Inside a flow controller's cover, a solenoid coil must be held down on its valve, and the cover's lid needs a fixing point high above it. One part does both.

- Datum: the coil's top face, 22 outside with an 11.9 bore.
- An M5 stud rises from the valve's pole to 7 above the datum. The pole's shoulder lies 0.3 below the datum.
- The lid's underside is at 62, with shims of 0.2 to 0.8 under it to take up tolerances. An M4 x 10 screw comes down through the 3 mm lid.
- The coil's two thin leads are tied to this part at a height of 16.
- It is tightened before the cover goes on.
- Room: 11.5 from the axis all round.
- The coil gives off up to 3 W; its field should stay in its own steel jacket.
- 1,000 a year, in dry air.

It is a long nut, turned from aluminium 6061-T6. Aluminium does not draw the coil's field upward as steel would, and it leads some of the coil's heat away.

The foot is 16 across and 7 high. It overlaps the coil's 11.9 bore by about 1.7 mm, or 0.5 at its flats, and because the pole's shoulder lies 0.3 lower, the foot clamps the coil and not the pole. Two flats, 13 apart, take a spanner.

Above the foot a plain 10 mm shank leaves room for the tied leads. The part is 61.5 long, so a 0.5 shim fills the gap to the lid, and thinner or thicker ones correct it.

The M5 thread is 8.5 deep, more than the stud's 7, so the stud cannot bottom before the coil is tight. At the top the lid's screw uses about 6.5 of the 8 mm M4 thread.

CAD program (build123d, mm):

```python
"""Pillar. The coil's nut, which also takes the lid's screw.
Heights count from the top of the flow controller's body, 34 below the coil's top face."""

from build123d import *

PITCHES = {3: 0.5, 4: 0.7, 5: 0.8, 12: 1.75, 26: 0.75}  # every other thread has the fine pitch
FINE = 1
EDGE = 0.3
BOLT = 4
COVER_H = 99
LID_T = 3
SHIM = 0.5
COIL_TOP = 34
STUD = 5
STUD_L = 7
PILLAR_D = 16
PILLAR_AF = 13
PILLAR_SHANK = 10
LID_Z = COVER_H - LID_T
PILLAR_TOP = LID_Z - SHIM


def pitch(d):
    return PITCHES.get(d, FINE)


def turned(z, outside, inside=(), edge=EDGE):
    """Revolves steps of (diameter, top[, chamfer]) that rise from z, and chamfers their outer corners."""
    def corners(steps):
        tops = [z] + [s[1] for s in steps]
        return [(Vector(d / 2, h), c[0] if c else edge) for (d, top, *c), low in zip(steps, tops) for h in (low, top)]

    ring = corners(outside) + corners(inside or [(0, outside[-1][1])])[::-1]
    points = []
    for (a, _), (b, size), (c, _) in zip(ring[-1:] + ring, ring, ring[1:] + ring):
        if b.X > 0 and size and (b - a).cross(c - b).Z > 0:
            size = min(size, 0.45 * (a - b).length, 0.45 * (c - b).length)
            points += [b + (a - b).normalized() * size, b + (c - b).normalized() * size]
        else:
            points.append(b)
    with BuildSketch(Plane.XZ) as section:
        Polygon(*points, align=None)
    revolve(section.sketch, Axis.Z)


def female(d, top):
    return d, top, 0


def core(d, top):
    return d - pitch(d), top, 0


def flats(across, low, high, sides=6):
    with BuildSketch(Plane.XY.offset(low)) as waste:
        Circle(across)
        if sides == 6:
            RegularPolygon(across / 2, 6, major_radius=False, mode=Mode.SUBTRACT)
        else:
            Rectangle(3 * across, across, mode=Mode.SUBTRACT)
    extrude(waste.sketch, high - low, mode=Mode.SUBTRACT)


with BuildPart() as p:
    turned(COIL_TOP, [(PILLAR_D, COIL_TOP + STUD_L), (PILLAR_SHANK, PILLAR_TOP)],
           [female(STUD, COIL_TOP + STUD_L + 1.5), core(STUD, COIL_TOP + STUD_L + 3.5), (0, PILLAR_TOP - 10), core(BOLT, PILLAR_TOP - 8),
            female(BOLT, PILLAR_TOP)])
    flats(PILLAR_AF, COIL_TOP, COIL_TOP + STUD_L, 2)

result = p.part
```
